People rest crates and tools on the front ledge of a robot's deck, and small things slide from there under the crate. The ledge needs a hard-wearing cover with a kerb.

- Datum: the deck's front edge, at its top face, on the centreline.
- Three M4 threads in the deck: 34 mm back from the edge, on the centreline and 160 mm to each side.
- Two plastic blocks that locate the crate begin 49 mm back, from 188 mm to each side outward.
- The crate's foot hangs 7 mm above the deck, from 103 mm back.
- The kerb must close that gap to view and stay below the crate's ledge, 20 mm up.
- Bare hands touch it all day, and its finish must survive scuffing.
- 150 a year.

Paint would soon wear through here, so the strip is brushed stainless steel 304, which needs no coating. One bend in 2 mm sheet gives both ledge cover and kerb.

The foot is 46 mm deep. It starts 2 mm behind the deck's edge and ends in the kerb, whose back is 48 mm from the edge, 1 mm short of the locating blocks. The kerb is 17 mm high: above the 7 mm gap, and 3 mm below the crate's ledge.

The length of 372 mm ends 2 mm short of the blocks on each side, seen from the front. Three 4.5 mm holes take the M4 screws.

The kerb's top corners are rounded to 3 mm and the cut edges are broken, because hands pass over them. Two 3 mm holes go through the kerb near its ends.

The part in FreeCAD (millimetres):

```python
"""Front strip. y = 0 is the kerb's back, 48 mm behind the deck's front edge, which lies toward -y; z = 0 is the deck's top face."""

import FreeCAD as App
import Part
from FreeCAD import Vector

X, Y, Z = Vector(1, 0, 0), Vector(0, 1, 0), Vector(0, 0, 1)
CLEAR = {3: 3.4, 4: 4.5, 5: 5.5, 6: 6.6, 8: 9, 10: 11}  # ISO 273 medium
RAIL_T = 2
STRIP_L = 372
STRIP_H = 17
STRIP_FOOT = 46
STRIP_SCREW_X = (-160, 0, 160)
STRIP_SCREW_OUT = 14
STRIP_HOLES = [(x, 0, 11) for x in (-162, 162)]


def rods(d, starts, way, length):
    """Cylinders that run from each start along way."""
    return [Part.makeCylinder(d / 2, length, Vector(*p), way) for p in starts]


def edges_at(shape, *points):
    """The edges whose centres lie at the points."""
    return [e for e in shape.Edges
            if any(e.CenterOfMass.distanceToPoint(p) < 1e-4 for p in points)]


section = [(-STRIP_FOOT, 0), (0, 0), (0, STRIP_H),
           (-RAIL_T, STRIP_H), (-RAIL_T, RAIL_T), (-STRIP_FOOT, RAIL_T)]
points = [Vector(-STRIP_L / 2, y, z) for y, z in section]
strip = Part.Face(Part.makePolygon(points + points[:1])).extrude(X * STRIP_L)

# The bend's inner radius is RAIL_T
strip = strip.makeFillet(2 * RAIL_T, edges_at(strip, Vector(0, 0, 0)))
strip = strip.makeFillet(RAIL_T, edges_at(strip, Vector(0, -RAIL_T, RAIL_T)))

# Upper corners of the upright
strip = strip.makeFillet(3, edges_at(strip, *[Vector(x, -RAIL_T / 2, STRIP_H) for x in (-STRIP_L / 2, STRIP_L / 2)]))

strip = strip.cut(rods(CLEAR[4], [(x, -STRIP_SCREW_OUT, 0) for x in STRIP_SCREW_X], Z, RAIL_T))
strip = strip.cut(rods(3, STRIP_HOLES, -Y, RAIL_T))

result = strip
Part.show(result)
```
